In a small gas flow meter, a 0.8 mm circuit board is the lid of a pressurised channel, and is too limp to keep its seal shut. Design the stiffener that lies on it. Datum: the channel's middle, on the board's top face, with x toward the gas inlet.

- Gas and seal lift the board with 190 N in service and 220 N at proof pressure, spread over 15.6 mm along x and 8.6 mm across.
- The seal is squeezed only 0.3 mm, so the board may bow 0.1 mm at most.
- Four 2 mm screws at x ±7.8, y ±4.2 pull down into the housing. Their heads are 3.8 mm across and 1.7 mm high.
- Live vias surface inside a 3.2 mm circle at x −3.6, y 0. No metal may touch them.
- Room: 13.4 mm across, 3.2 mm high including screw heads. A connector begins at x −12.2.
- Dry cabinet, 0 to 50 °C.
- 20,000 a year.

The screw heads leave 1.5 mm of height for a beam that spans 15.6 mm. Steel 1 mm thick and 13 mm wide, holes ignored, bows 5 × 14.1 × 15.6⁴ / (384 × 190,000 × 1.08) = 0.05 mm at 220 N. Aluminium of that size would bow nearly three times as much, past the 0.1 mm limit.

A 3.6 mm hole clears the vias by 0.2 mm, just as much as plate and board can shift apart on the screws. A second one mirrors it, so the plate clears them whichever way round it is laid. These holes make the weakest section, with 9.4 mm of width left: 338 N·mm / 1.57 mm³ = 215 MPa. Soft stainless would be close to yielding, so I use hard 301 strip.

At 20,000 a year the plate is pierced and blanked in a press. The 20.4 mm length reaches 0.5 mm past the screw heads, and at least 1.2 mm of metal stays between each 2.2 mm screw hole and the edge, so that piercing doesn't bulge it. Tumbling takes off burrs that would dig into the board.

The part in build123d (millimetres):

```python
"""Backing plate. It takes the gas load off the circuit board; either way round, a relief clears the board's live vias."""

from build123d import *

SIDES = (1, -1)
BOARD_R = 1
SENSOR_W = 13
PLATE_L, PLATE_T, RELIEF_X, RELIEF_D = 20.4, 1, 3.6, 3.6
CLEAR_D = 2.2
BOSS_X = 7.8
BOSS_Y = 4.2
BOSSES = [(i * BOSS_X, j * BOSS_Y) for i in SIDES for j in SIDES]
PLATE_HOLES = {CLEAR_D: BOSSES, RELIEF_D: [(i * RELIEF_X, 0) for i in SIDES]}
length = PLATE_L
width = SENSOR_W
thickness = PLATE_T
holes = PLATE_HOLES

with BuildPart() as board:
    with BuildSketch():
        RectangleRounded(length, width, BOARD_R)
        for d, places in holes.items():
            with Locations(places):
                Circle(d / 2, mode=Mode.SUBTRACT)
    extrude(amount=thickness)

result = board.part
```
